On an adjustable robot tool, bars cross a slotted rail at right angles and can be slid along it by hand. This part sits between rail and bar and clamps them square. The shop makes 40 a year.

Datum: where the two centre lines cross, on the rail's top face; y along the rail.
- Rail: 20 mm wide, slot milled to 7.5 mm, lips 2.5 mm thick. M4 slot nuts run under the lips, and their necks rise 0.5 mm into the slot.
- Bar: 20 mm wide, above this part. M3 threads in its underside at (14, −3.5) and (−14, 3.5); 2.5 mm dowels at (14, 3.5) and (−14, −3.5), standing out 3 mm.
- The clamp must be worked from above, with the bar in place.
- A bar's end, 112 mm out, may stray 0.5 mm at most.
- Neighbouring connectors may come as close as 45 mm between centres.

Squareness governs this piece, so it guides on a key. The key is 7.45 mm wide and 41 long, with 37 mm of straight flank. Its 0.05 mm of play lets a bar end stray 0.15 mm. The dowel holes, reamed to 2.53 mm and 28.9 mm apart, add 0.12 mm. The key is 1.2 mm deep and stays 0.8 mm above the nuts' necks, so the screws pull the nuts against the lips and not against the key.

The plate is 3.5 mm thick and shaped like a cross. Arms along the rail carry the M4 clamp holes at y ±15, so a 9 mm washer clears the bar by 0.5 mm. The arms taper and end at ±22 mm, within the 45 mm spacing. Ears across the rail reach ±18 mm and put the bar's screws outside the rail, where a key reaches them from below. On the rail, some of them sit over the tool's base plate or foot bar, with only 7 mm under their heads, so the bar is screwed on before the connector goes on the rail.

It is milled from 6061 and anodised black.

The model, in CadQuery:

```python
"""Cross connector."""

import cadquery as cq

SIDES = (1, -1)
CLEAR = {2.5: 2.7, 3: 3.4, 4: 4.5}  # clearance drills
RUN = 0.05  # play of what slides or turns
EASE = 0.03
RAIL_W = 20
CORE_PITCH = 7
WAY_W = 7.5  # the long rail's slot is milled to this width, to guide the connectors' keys
CONN_W, CONN_T, CONN_TIP_Y, CONN_TIP_W, CONN_SHOULDER_Y = 36, 3.5, 22, 7, 13
CLAMP_Y = 15
CONN_SCREW_X = 14
CONN_SCREWS = [(s * CONN_SCREW_X, -s * CORE_PITCH / 2) for s in SIDES]  # clear of the cores that run through a hollow bar
CONN_DOWELS = [(x, -y) for x, y in CONN_SCREWS]  # they square the bar to the key
CONN_DOWEL_D = 2.5
KEY_H, KEY_L = 1.2, 41
EDGE_R = 0.5


def inner_corner(edge):
    """Whether an upright edge stands where the bar meets the tips."""
    c = edge.Center()
    return max(abs(c.x), abs(c.y)) < RAIL_W / 2 + 0.01


half = [(CONN_W / 2, -RAIL_W / 2), (CONN_W / 2, RAIL_W / 2), (RAIL_W / 2, RAIL_W / 2), (RAIL_W / 2, CONN_SHOULDER_Y + 1), (CONN_TIP_W / 2, CONN_TIP_Y),
        (-CONN_TIP_W / 2, CONN_TIP_Y), (-RAIL_W / 2, CONN_SHOULDER_Y + 1), (-RAIL_W / 2, RAIL_W / 2)]
connector = (
    cq.Workplane("XY")
    .polyline(half + [(-x, -y) for x, y in half])
    .close()
    .extrude(CONN_T)
)
connector = connector.edges("|Z").filter(inner_corner).fillet(2.1)
connector = connector.edges("|Z and (>X or <X)").fillet(EDGE_R)
connector = connector.edges("|Z and (>Y or <Y)").fillet(1)

# key for the rail's slot
key = cq.Workplane("XY").rect(WAY_W - RUN, KEY_L).extrude(-KEY_H).edges("|Z").fillet(2)

result = (
    connector.union(key)
    .faces(">Z")
    .workplane(origin=(0, 0, 0))
    .pushPoints([(0, s * CLAMP_Y) for s in SIDES])
    .hole(CLEAR[4])
    .pushPoints(CONN_SCREWS)
    .hole(CLEAR[3])
    .pushPoints(CONN_DOWELS)
    .hole(CONN_DOWEL_D + EASE)
)
```
